Roller chains run along one side of a conveyor, 206 and 226 mm from its centreline, and this part closes their case from below over a length of 1192 mm, so that no finger gets in and no grease drips out. Heights are from the rollers' axis: the side rail's lower flange offers its upper face at −53 mm, from 235 mm outward; the case's side cover stands at 188 mm and ends at −30.5 mm, where rollers 60 mm in diameter pass through it; and the chains hang to −32 mm. A drive chain, 13.5 mm wide, comes up through the floor in the row at 206 mm, centred 254 mm from the robot's end and about 148 mm across both strands there. Below the floor a guard on the motor's plate encloses that chain, 170 mm long inside and from 186 to 224 mm off the centreline; its open top ends at −63 mm. The part bears nothing but itself, and 120 are made a year.

With no load to bear, 1.9 mm DC01 sheet is enough, cut by laser and bent once into an angle. The drive chain's slot is milled after that: its edge lies 2 mm from the bend, over the open die, and would be pulled out of shape.

The floor lies on the rail's lower flange and overlaps it by 20 mm, room for a weld. That puts its upper face 19 mm below the chains, so a slack one doesn't scrape.

At 188 mm it turns up by 21.5 mm to meet the side cover. The edge stops 1 mm below the cover and 1.5 mm below the rollers: close enough to keep fingers out, and free of the turning rollers. The upstand also stiffens a long, narrow strip.

The drive chain's slot is 170 x 24 mm. It leaves 11 mm beyond each strand and 5 mm on either side of the chain, so that a connecting link, which is wider, can pass too.

A finger could pass as well, so the slot relies on the guard below, which also catches most of the grease that falls through. With its top at −63 mm, that guard ends 10 mm under the floor, and a finger put through the gap meets the chain 13 mm in. The guard's designer is therefore asked to make it 7 mm higher, up to −56 mm, which leaves a gap of 3 mm, too narrow for a finger. The slot is safe only with that higher guard. The rest of the grease would drip out at the guard's bottom, which is open by 3 mm at either end and by 2 mm along the motor's plate; these gaps are closed with sealant once the guard is screwed on, and again whenever it has been off.

CAD program (build123d, mm):

```python
"""Chain tray. Floor of the chains' case, with a slot for the drive chain.
x runs along the conveyor, with the tray's end toward the robot at 1693; y from the centreline; z up from the ground, with the rollers' axis at 534."""

from build123d import *

SHEET, SHEET_11 = 1.9, 3.04  # 14 and 11 gauge
BEND_R = 2
BED_X1 = 2885
BED_Z = 534
BED_H = 112
ROLLER_D = 60
ROLLER_X = 1768
CHAIN_PITCH = 9.525
ROLLER_PITCH = 12.5 * CHAIN_PITCH
CHAIN_Y = (206, 226)
CHAIN_SLOT = 24
BED_UNDER = BED_Z - BED_H / 2
GEARMOTOR_X = ROLLER_X + 1.5 * ROLLER_PITCH
FLANGE_HOLES_Y = 255
GUARD_Y, GUARD_X0, GUARD_NOTCH = 188, 1693, ROLLER_D + 3
DRIVE_GUARD_W = 170


def section(points, plane=Plane.XZ):
    """A closed outline through (u, v) or (u, v, corner radius)."""
    with BuildSketch() as sketch:
        Polygon(*[p[:2] for p in points], align=None)
        for p in points:
            if len(p) > 2:
                fillet(sketch.vertices().sort_by_distance(p[:2])[0], p[2])
    face = sketch.face()
    return plane * (face if face.normal_at().Z > 0 else -face)


def bent_strip(points, t, r, plane):
    """The section of a bent sheet: points are the corners of one face, the metal lies to their left, r is the inside radius."""
    p = [Vector(*q) for q in points]
    left = [(b - a).normalized().rotate(Axis.Z, 90) for a, b in zip(p, p[1:])]
    this, other = [points[0]], [tuple(p[0] + left[0] * t)[:2]]
    for corner, a, b in zip(p[1:], left, left[1:]):
        inside = a.cross(b).Z > 0
        this.append((corner.X, corner.Y, r + t if inside else r))
        other.append((*tuple(corner + (a + b) * (t / (1 + a.dot(b))))[:2], r if inside else r + t))
    return section([*this, points[-1], tuple(p[-1] + left[-1] * t)[:2], *other[::-1]], plane)


def slab(width, length, radius, z0, z1, at=(0, 0), plane=Plane.XY, mode=Mode.ADD):
    """A rectangle with round corners, from z0 to z1."""
    corners = [(at[0] + i * width / 2, at[1] + k * length / 2, radius) for i, k in ((-1, -1), (1, -1), (1, 1), (-1, 1))]
    extrude(section(corners, plane.offset(min(z0, z1))), abs(z1 - z0), mode=mode)


ALONG_X = Plane.YZ  # u = y, v = z; its normal is +x
GUARD_LOW, TRAY_Z = BED_Z - GUARD_NOTCH / 2, BED_UNDER + SHEET_11

with BuildPart() as floor:
    extrude(bent_strip([(GUARD_Y, GUARD_LOW), (GUARD_Y, TRAY_Z), (FLANGE_HOLES_Y, TRAY_Z)], SHEET, BEND_R, ALONG_X.offset(GUARD_X0)), BED_X1 - GUARD_X0)
    slab(DRIVE_GUARD_W, CHAIN_SLOT, 3, TRAY_Z, TRAY_Z + SHEET, at=(GEARMOTOR_X, CHAIN_Y[0]), mode=Mode.SUBTRACT)

result = floor.part
```
